- Job: the middle wall of a platform column. It ties the column's two outer plates together so that they act as one.
- Outer plates: 260 mm wide and 16 mm thick, upright and parallel, with inner faces 228 mm apart.
- Above and below: 280 mm square end plates. Taking the lower one's top face as zero, the upper one's underside is at 1,192 mm.
- On some columns a 100 mm square tie butts against the wall's broad face, centred 780 mm above zero.
- Load: the column takes up to 80 kN downward in an emergency stop, and about 5 kN sideways, parallel to the wall.
- Dry indoor hall; the frame is painted as a whole.
- 1,200 a year.

The wall only has to join four plates and carry shear, so a plain rectangle does it: S235 plate, cut to 228 × 1,192 mm and welded to the plates around it. Flat bar is not rolled in this width. Nothing needs drilling or milling.

I make it 12 mm thick. The whole column then has 2 × 260 × 16 + 228 × 12 = 11,056 mm² of steel, and 80 kN puts only 7 MPa in it. The 5 kN side load gives about 2 MPa of shear in the wall. Strength would allow less, but a width of 19 times the thickness keeps the wall far from buckling and gives the butting tie firm metal to be welded to.

Both ends are cut square, since they meet the end plates. The wall is painted with the finished frame.

The part in OpenSCAD (millimetres):

```openscad
// Leg web.

$fn = 96;

DECK_Z = 1500;  // the faced ring on the platform's top, above the floor
DECK_PLATE = 25;
WEB_HIGH = 225;
WEB_PLATE = 12;
SILL_PLATE = 20;
DECK_SEAT = [970, 700, 2];  // a ring that is faced after welding: outside, inside, depth
DECK_UNDER = DECK_Z + DECK_SEAT[2] - DECK_PLATE;
SILL_Z = DECK_UNDER - WEB_HIGH - SILL_PLATE;
LEG = 260;
LEG_FLANGE = 16;
LEG_LENGTH = SILL_Z - 2 * SILL_PLATE;

wide = WEB_PLATE;
thick = LEG - 2 * LEG_FLANGE;
length = LEG_LENGTH;

translate([-wide / 2, -thick / 2, 0])
    cube([wide, thick, length]);
```
